The rising inner mast of a wall-cutting machine has a rope sheave under its foot. This part carries the sheave.

Datum: the sheave's axis, which is level and points to the rear.
- The mast's foot bar is stainless rectangular tube, 28.6 mm high with 2 mm corner radii. Its lower face is 12 mm above the axis, and its flat rear face is where the part attaches.
- The sheave is 38 mm across and turns on an M8 bolt. Its rope, 2.5 mm thick, runs 7 mm behind the part's rear face.
- The rope comes down, passes under the sheave and goes up again. Each run can pull 700 N.
- A slack rope must not leave the groove.
- Wet slurry drips on it.

Yearly need: 200.

Two runs of 700 N pull the sheave up with 1,400 N, off to one side of the plate. I choose 3.42 mm stainless sheet, 44 mm wide. From its middle to the rope is 8.7 mm, so it bends with 12.2 N m. At the bar's lower edge that gives 142 MPa on 86 mm³, under the 205 MPa yield.

The plate is laser-cut flat. It laps the bar by 23.6 mm and ends 5 mm below the bar's top, clear of the rounded corner, so there is a flat to weld on.

Below the axis two holes take pressed 4 mm pins, 22 mm out at 45 degrees to either side. They stand 1 mm off the sheave's rim, less than the rope's thickness, and keep it in. These holes are drilled and reamed at 3.97 mm, because a laser-cut edge is too rough for a press fit. The bolt's hole is 8.2 mm.

CAD program (FreeCAD, mm):

```python
"""Foot lug. The origin is the sheave's axis; y points down, to the keeper pins."""

import math
import FreeCAD as App
import Part
from FreeCAD import Vector

SQUARE = 28.575
TUBE_R = 2
STOUT = 3.42
PRESS = 0.03
SPACER_BORE = 8.2
ROPE_PIN = 4
ROPE_PIN_EAR = 6
ROPE_PIN_R = 22
HUNG_PINS = (45, 135)
FOOT_LUG_W = 44
FOOT_DROP = 12


def polar(radius, angle):
    return radius * math.cos(math.radians(angle)), radius * math.sin(math.radians(angle))


def corner_edges(shape, y):
    """The upright edges at a height y."""
    return [
        e for e in shape.Edges
        if abs(e.CenterOfMass.z - STOUT / 2) < 0.001 and abs(e.CenterOfMass.y - y) < 0.001
    ]


half, top = FOOT_LUG_W / 2, TUBE_R + 3 - FOOT_DROP - SQUARE
lug = Part.makeBox(FOOT_LUG_W, half - top, STOUT, Vector(-half, top, 0))
lug = lug.makeFillet(3, corner_edges(lug, top))
lug = lug.makeFillet(ROPE_PIN_EAR, corner_edges(lug, half))

holes = [Part.makeCylinder(SPACER_BORE / 2, STOUT + 2, Vector(0, 0, -1))]
for angle in HUNG_PINS:
    x, y = polar(ROPE_PIN_R, angle)
    holes.append(Part.makeCylinder((ROPE_PIN - PRESS) / 2, STOUT + 2, Vector(x, y, -1)))
lug = lug.cut(holes)

result = lug
Part.show(result)
```
